A push rod works a robot's forearm through a pin across the forearm's tail. This piece holds the pin's far end in the forearm's far side plate.

- Datum: the face where the rod's bearing is clamped, measured outward along the pin.
- The pin's end is 25 mm in diameter and reaches 15 mm past the datum. An M8 screw through the pin reaches 27.5 mm and draws it in, which clamps the bearing's inner ring (bore 25 mm) against this piece.
- The rod's eye tilts slightly. Its face lies at 4.4 mm, with a 46 mm opening round the pin.
- The side plate, 4.76 mm of S235, has its inner face at 16.7 mm. Its hole can be cut to suit.
- Another plate passes at 34.5 mm.
- Radial load on the pin's end: 17 kN, reversing.
- 150 a year; indoors.

In the side plate alone the pin would press with 143 MPa, reversing, so the seat needs its own length. The bore is 25 mm wide and 16 mm deep. The pin fills 15 mm of it, at 45 MPa, and the last millimetre lets the screw clamp the bearing before the pin bottoms.

The nose is 32 mm across for 6.5 mm. It presses on the bearing's inner ring and stands 7 mm clear inside the eye's opening. The body then grows to 44 mm, 2.1 mm behind the eye, and its shoulder lies against the side plate.

A 36 mm spigot passes through the plate and is welded there. Bending at the plate is 17 kN x 11.6 mm, or 43 MPa. The spigot ends at 29.5 mm, clear of the passing plate, and leaves 13.5 mm for the M8 thread.

It is turned from S235 bar, which welds well. Seat and thread are finished after welding, in line with the pin's other seat.

CAD program (CadQuery, mm):

```python
"""Tail boss. Welded in the far side, it takes the tail pin's end and its screw; the bearing is clamped on its nose at z = 0."""

import cadquery as cq

T5 = 4.76
LEAD_IN = 0.5
CRANK_COLLAR = (32, 6.5)
FORE_W = 50
FORE_IN = FORE_W - T5
TAIL_BOSS = 44
TAIL_SPIGOT = 36
TAIL_BOSS_W = 58
TAIL_SEAT_L = 16
PUSH_BEARING = (25, 52, 23)
PUSH_W = -17
PUSH_FAR = PUSH_W - PUSH_BEARING[2] / 2

nose, (collar, collar_l), plate, end = PUSH_BEARING[0], CRANK_COLLAR, FORE_IN + PUSH_FAR, TAIL_BOSS_W + PUSH_FAR

seat = cq.Workplane("XY").circle(nose / 2).extrude(TAIL_SEAT_L)

result = (
    cq.Workplane("XY")
    .circle(collar / 2)
    .extrude(collar_l)
    .faces(">Z")
    .workplane()
    .circle(TAIL_BOSS / 2)
    .extrude(plate - collar_l)
    .faces(">Z")
    .workplane()
    .circle(TAIL_SPIGOT / 2)
    .extrude(end - plate)
    .cut(seat)
    .faces("<Z or >Z")
    .edges()
    .chamfer(LEAD_IN)
    .edges("%CIRCLE")
    .edges(cq.selectors.RadiusNthSelector(-1))
    .chamfer(LEAD_IN)
    .faces(">Z")
    .workplane(origin=(0, 0, end))
    .hole(8)
)
```
